- 200,000 a year are needed of the piece that closes the top of a solenoid's U-shaped iron frame. It also carries the coil's electrical terminals.
- Datum: coil middle; x along the axis, y across, z up.
- Frame: two arms 1.2 mm thick with inner faces at x ±9.5. Each ends in a tenon 11 mm wide, from z 9.0 to 10.5, between shoulders. The arms are 15 mm wide.
- Half the coil's alternating flux passes here. The core has 26 mm² of iron at its narrowest behind the copper ring in its pole face.
- The winding's top is at z 7.95. Its two wire ends rise at x -5.8, y ±4.7, inside hollow plastic pegs 2.28 mm in diameter that must be gripped here.
- A brass earth strip, 2.8 mm wide, is soldered on top along y 0, from x -3.6 to 2.35.
- Plastic is moulded round it afterwards, within 17.5 mm of width, and holds the plug screw's insert.

Flux crosses from the frame into this piece at both ends, so the joints matter most: any gap there costs magnetic pull. I fork each end to fit round a tenon. The slot is 10.96 mm wide for an 11 mm tenon, and its floor presses 0.02 mm against the arm's inner face. The piece is pushed down until it rests on the shoulders.

It is flat, with every edge and hole square to the sheet, so one die pierces and blanks it from 1.5 mm DC01 steel. The thickness matches the tenons' height. The outline is 21.4 x 15 mm, flush with the frame.

Two 2.2 mm holes grip the pegs by 0.08 mm. They are the narrowest place for the flux: (15 - 4.4) x 1.5 = 15.9 mm², against the 13 mm² that half the core's section needs.

Nickel plating protects the steel and takes the solder of the earth strip.

The model, in CadQuery:

```python
"""Yoke bridge. Its forked ends are pressed over the tenons of the yoke's arms, down to their shoulders.
Here z = 0 is its underside, 9 mm above the coil's middle."""

import cadquery as cq

COIL_L = 23
SKIN = 0.8
YOKE_T = 1.2
YOKE_W = 15
BRIDGE_T = 1.5
TENON_W = 11
TENON_GRIP = 0.04
BOBBIN_END = COIL_L / 2 - SKIN - YOKE_T
BLADE_AT = 4.7
TAIL_X = -5.8
PEG_D = 2.2
TAILS = [(TAIL_X, s * BLADE_AT) for s in (1, -1)]


def bridge_outline():
    end, side, floor, jaw = BOBBIN_END + YOKE_T, YOKE_W / 2, BOBBIN_END + TENON_GRIP / 2, (TENON_W - TENON_GRIP) / 2
    fork = [(end, -side), (end, -jaw), (floor, -jaw), (floor, jaw), (end, jaw), (end, side)]
    return [(s * x, s * y) for s in (1, -1) for x, y in fork]


result = (
    cq.Workplane("XY")
    .polyline(bridge_outline())
    .close()
    .pushPoints(TAILS)
    .circle(PEG_D / 2)
    .extrude(BRIDGE_T)
)
```
